Design the front, operating face and top of a control console, as one cover. Users stand before it at a bench. Datum: the console's middle at its foot; x right, y rearward, z up, in mm.

M4 screws come up through a base plate at x ±55, y −153. Side plates close the ends from inside, outer faces at x ±136.5. A rear panel, 1.21 thick, must end flush at y 165; its upper M4 screws are at x ±55, z 210. Inside, a servo drive's bracket reaches z 198 between y 32 and 114. The front may reach y −165.

The operating face carries a glued keypad, 155 × 74, with an 86 high board behind. From the keypad's middle: display 117 × 11, 24.5 up; ribbon tail 68 right, 10 down; M2.5 bezel studs at ±84, ±38; snap-in mains switch, cut-out 14.5 wide and 24 high, 114 left.

Wet gloves touch it. 150 a year.

Front, keypad slope and top can be one strip of sheet, 273 mm wide, with five folds. That leaves no seam where wet gloves work, and the folds stiffen 1.21 mm sheet enough for a cover. It is 304, laser-cut and passivated.

The front rises 67 mm and then leans back at 45°, facing a standing user. The slope is 105 / cos 45° = 148 mm long, enough for the keypad and the 86 mm board. At its upper end the sheet folds forward again to a visor, then back to the top at 222 mm, which leaves 23 mm over the servo drive's bracket.

Flanges of 20 mm at the foot and rear have holes for press-in M4 nuts. The rear flange is set in by 1.21 mm, so the panel lies flush.

The display's opening is 2 mm larger all round. The ribbon passes a 30 × 5 mm slot, and four 2.9 mm holes let the bezel be held from behind, with no screws in sight.

The model, in CadQuery:

```python
"""Console skin."""

import math
import cadquery as cq

SHEET = 1.21  # stainless, ordered by thickness: 18 gauge is 1.21 in carbon steel, but 1.27 in stainless
BEND_R = 1.3
CLEAR = {2.5: 2.9, 3: 3.4, 4: 4.5, 5: 5.5, 6: 6.6, 8: 8.4}
CLINCH = {4: (5.4, 7.9), 5: (6.4, 8.7)}  # shank, body
STANDOFF_THREAD = 2.5
DEPTH = 330
FLANGE, FLANGE_HOLE = 20, 12
CONSOLE_W, CONSOLE_H, KNEE_H, SLOPE, VISOR_Y = 273, 222, 67, 45, -110
SKIN_NUTS = [(x, FLANGE_HOLE - DEPTH / 2) for x in (-55, 55)]
PANEL_TOP_XS = (-55, 55)
TERMINAL_UP = 58.5  # along the slope from the knee
DISPLAY_W, DISPLAY_H, DISPLAY_Y = 117, 11, 24.5
TAIL_SLOT = (68, -10)
BEZEL_STUDS = [(x, y) for x in (-84, 84) for y in (-38, 38)]
LEGEND_X = -114
ROCKER_CUT_L = 24
ROCKER_CUT_W = 14.5


def outline(*corners):
    """A sketch through corners (x, y), or (x, y, radius) where they are rounded."""
    points = [corner[:2] for corner in corners]
    face = cq.Sketch().polygon(points + points[:1])
    for x, y, radius in (corner for corner in corners if len(corner) == 3):
        face = face.reset().vertices(cq.selectors.NearestToPointSelector((x, y, 0))).fillet(radius)
    return face.reset()


def both_faces(points, thick=SHEET, radius=BEND_R):
    """The corners of both faces of a sheet that lies to the left of points."""
    ways = [(cq.Vector(*b) - cq.Vector(*a)).normalized() for a, b in zip(points, points[1:])]
    near, far = [], []
    for point, before, after in zip(points, ways[:1] + ways, ways + ways[-1:]):
        shift = (before + after) * (thick / (1 + before.dot(after)))
        turn = before.cross(after).z
        near.append(tuple(point))
        far.append((point[0] - shift.y, point[1] + shift.x))
        if abs(turn) > 1e-6:
            own = radius + thick * (turn > 0)
            near[-1] += (own,)
            far[-1] += (own - math.copysign(thick, turn),)
    return near, far


def folded(points, thick=SHEET, radius=BEND_R):
    """The section of a sheet that lies to the left of points."""
    near, far = both_faces(points, thick, radius)
    return outline(*near, *far[::-1])


CREASE_Y = (VISOR_Y - DEPTH / 2 + (CONSOLE_H - KNEE_H) / math.tan(math.radians(SLOPE))) / 2
CREASE_Z = KNEE_H + (CREASE_Y + DEPTH / 2) * math.tan(math.radians(SLOPE))
CONSOLE_BACK = DEPTH / 2 - SHEET
SKIN = [(CONSOLE_BACK, CONSOLE_H - FLANGE), (CONSOLE_BACK, CONSOLE_H), (VISOR_Y, CONSOLE_H), (CREASE_Y, CREASE_Z),
        (-DEPTH / 2, KNEE_H), (-DEPTH / 2, 0), (FLANGE - DEPTH / 2, 0)]
SLOPE_COS, SLOPE_SIN = math.cos(math.radians(SLOPE)), math.sin(math.radians(SLOPE))
ON_SLOPE = cq.Plane(
    origin=(0, TERMINAL_UP * SLOPE_COS - DEPTH / 2, KNEE_H + TERMINAL_UP * SLOPE_SIN),
    xDir=(1, 0, 0),
    normal=(0, -SLOPE_SIN, SLOPE_COS),
)

skin = cq.Workplane("YZ", origin=(-CONSOLE_W / 2, 0, 0)).placeSketch(folded(SKIN)).extrude(CONSOLE_W)

openings = (
    cq.Sketch()
    .push([(0, DISPLAY_Y)]).rect(DISPLAY_W + 4, DISPLAY_H + 4)
    .reset().vertices().fillet(1)
    .reset().push([TAIL_SLOT]).slot(30 - 5, 5, angle=90)
    .reset().push([(LEGEND_X, 0)]).rect(ROCKER_CUT_W, ROCKER_CUT_L)
    .reset().push(BEZEL_STUDS).circle(CLEAR[STANDOFF_THREAD] / 2)
    .reset()
)
skin = skin.cut(cq.Workplane(ON_SLOPE).placeSketch(openings).extrude(-SHEET))

skin = skin.cut(cq.Workplane("XY").pushPoints(SKIN_NUTS).circle(CLINCH[4][0] / 2).extrude(SHEET))
skin = skin.cut(
    cq.Workplane("XZ", origin=(0, CONSOLE_BACK, 0))
    .pushPoints([(x, CONSOLE_H - FLANGE_HOLE) for x in PANEL_TOP_XS])
    .circle(CLINCH[4][0] / 2)
    .extrude(SHEET)
)

result = skin
```
